- Carries one end of a toy Ferris wheel's axle, and the gearmotor that drives it.
- Datum: deck top, on the centre line.
- Deck: 101 mm long, 2.5 mm thick, with a 20 mm slot at centre and 10 mm slots at ±33.5 mm, all 2.5 mm wide.
- Axle: a flat strip end, 9.4 mm wide and 2.5 mm thick, lying level at 106.5 mm.
- Gearmotor, 30 g, flat against the outer face: 5.4 mm shaft at 71.25 mm; locating pip 4.6 mm across, 11.25 mm below the shaft; hook 5 mm wide and 3 mm high, 31.2 mm below it.
- Motor box: four upright tabs, 10 × 2.5 mm, at ±12.65 mm, centred 1.5 mm above and 33.5 mm below the shaft.
- Loads: half of a wheel that weighs 68 g with its riders; 0.02 N·m from the stalled motor; about 70 N when pressed into the deck.
- 10,000 a year, for hand assembly.

Nearly everything here is a hole in one flat plate, so one laser-cut piece of 2.5 mm plywood holds axle and motor in line without adjustment.

The foot is an A-frame over the deck's full 101 mm, with three tabs 2.5 mm long that end flush under the deck. Its slopes give hands a place to push. A 33 mm wide stem backs the motor box and leaves 2.6 mm of wood outside the box slots. Above it a 16.5 mm mast carries the axle, with 3.5 mm either side of the axle's slot.

The pip sets where the gearmotor sits, in a 4.8 mm hole. The shaft hole is 6.2 mm, so the shaft runs clear instead of fighting the pip. The hook gets a loose 5.6 × 4.6 mm window.

Axle and box slots have crush ribs that make them 0.26 mm tight.

The part in FreeCAD (millimetres):

```python
"""Motor tower."""

import FreeCAD as App
import Part
from FreeCAD import Vector

SHEET = 2.5  # basswood craft plywood; set to each batch's measured thickness
GRIP = 0.02
SLOT = SHEET - GRIP
RIB_H, RIB_W = 0.12, 0.6
TAB = 10
LEAD_IN = 0.4  # chamfer on the corners of tabs
DECK_L = 101
DECK_TOP = 21.5
TAB_Y = 33.5  # outer tabs of the deck and of the towers' feet
AXIS_Z = 128
MID_TAB = 20
FOOT_APEX = 49
FOOT_WINDOW_W, FOOT_WINDOW_Z, FOOT_WINDOW_R = 40, 11.5, 3
MAST_W, MAST_OVER, NECK_R = 16.5, 12, 4
FRONT_HEAD_W = 9.4  # the axle is two strips; the other one's end is 10.2 wide and won't enter this slot, so they can't be changed over
MODULE, GEAR_TEETH, PINION_TEETH = 1.35, 40, 12
MESH_EASE = 0.15  # offsets 0.15 of the wheel's 0.25 drop in its bore; the gears' backlash takes the rest
SHAFT_Z = AXIS_Z - MODULE * (GEAR_TEETH + PINION_TEETH) / 2 - MESH_EASE
HOOK_Y = -31.2
FINE_MODULE = 0.5
STEP_PINION = 15
STEP_TEETH = 30
PIN_Y = -FINE_MODULE * (STEP_PINION + STEP_TEETH) / 2
BOX_W = 33
BOX_TOP = 16
BOX_R = 2
BOX_INSIDE = 22.8
BOX_TABS = (1.5, -33.5)
SHAFT_HOLE, PIP_HOLE = 6.2, 4.8  # the pip locates the gearmotor; the shaft hole is eased to run clear
HOOK_WINDOW = (5.6, 4.6)


def plate(*points):
    """A piece of the sheet with those corners."""
    corners = [Vector(x, y, 0) for x, y in points]
    return Part.Face(Part.makePolygon(corners + corners[:1])).extrude(Vector(0, 0, SHEET))


def edges_at(shape, y):
    """The edges through the sheet's thickness at that y."""
    return [e for e in shape.Edges
            if abs(e.CenterOfMass.y - y) < 0.01 and abs(e.CenterOfMass.z - SHEET / 2) < 0.01]


def tab(width, length=SHEET):
    """Corners of a tab that stands up from the origin, with its lead-in."""
    side, tip, neck = width / 2, width / 2 - LEAD_IN, length - LEAD_IN
    return (-side, 0), (side, 0), (side, neck), (tip, length), (-tip, length), (-side, neck)


def mortise(width, thickness=SLOT):
    """Corners of the slot for a tab of that width, along y, with a crush rib at each end."""
    side, end = thickness / 2, (width - GRIP) / 2
    half = [(-side, -end), (-RIB_W / 2, -end), (0, RIB_H - end), (RIB_W / 2, -end), (side, -end)]
    return *half, *[(-x, -y) for x, y in half]


def tower(stem_w, stem_h):
    """An open A-frame on three tabs, with a stem of that size and the mast; y = 0 is the deck's top."""
    window_h = FOOT_WINDOW_W * FOOT_APEX / DECK_L
    frame = plate((-DECK_L / 2, 0), (DECK_L / 2, 0), (0, FOOT_APEX))
    stem = Part.makeBox(stem_w, stem_h, SHEET, Vector(-stem_w / 2, 0, 0))
    frame = frame.fuse(stem).removeSplitter()
    frame = frame.makeFillet(NECK_R, edges_at(frame, FOOT_APEX * (1 - stem_w / DECK_L)))
    if stem_w > MAST_W:
        frame = frame.makeFillet(BOX_R, edges_at(frame, stem_h))

    r = MAST_W / 2
    mast_top = AXIS_Z + MAST_OVER - DECK_TOP
    left, right = Vector(-r, mast_top - r, 0), Vector(r, mast_top - r, 0)
    sides = Part.makePolygon([left, Vector(-r, FOOT_APEX, 0), Vector(r, FOOT_APEX, 0), right])
    end = Part.Arc(right, Vector(0, mast_top, 0), left).toShape()
    mast = Part.Face(Part.Wire(sides.Edges + [end])).extrude(Vector(0, 0, SHEET))

    window = plate((-FOOT_WINDOW_W / 2, FOOT_WINDOW_Z), (FOOT_WINDOW_W / 2, FOOT_WINDOW_Z), (0, FOOT_WINDOW_Z + window_h))
    window = window.makeFillet(FOOT_WINDOW_R, edges_at(window, FOOT_WINDOW_Z + window_h))

    tabs = [
        plate(*tab(width)).rotated(Vector(0, 0, 0), Vector(0, 0, 1), 180).translated(Vector(x, 0, 0))
        for width, x in ((MID_TAB, 0), (TAB, -TAB_Y), (TAB, TAB_Y))
    ]
    return frame.multiFuse([mast] + tabs).removeSplitter().cut(window)


def box_slots():
    """The four slots for the box's sides, about the output shaft."""
    x = (BOX_INSIDE + SHEET) / 2
    return [plate(*mortise(TAB)).translated(Vector(side, y, 0)) for y in BOX_TABS for side in (-x, x)]


shaft = SHAFT_Z - DECK_TOP
front = tower(BOX_W, shaft + BOX_TOP)
head_slot = plate(*mortise(FRONT_HEAD_W)).rotated(Vector(0, 0, 0), Vector(0, 0, 1), 90)
front = front.cut(head_slot.translated(Vector(0, AXIS_Z - DECK_TOP, 0)))
for slot in box_slots():
    front = front.cut(slot.translated(Vector(0, shaft, 0)))
front = front.cut(Part.makeCylinder(SHAFT_HOLE / 2, SHEET, Vector(0, shaft, 0)))
# the TT gearmotor's locating pip
front = front.cut(Part.makeCylinder(PIP_HOLE / 2, SHEET, Vector(0, shaft + PIN_Y, 0)))
# and its strap hook
hook_w, hook_h = HOOK_WINDOW
front = front.cut(Part.makeBox(hook_w, hook_h, SHEET, Vector(-hook_w / 2, shaft + HOOK_Y - hook_h / 2, 0)))

result = front
Part.show(result)
```
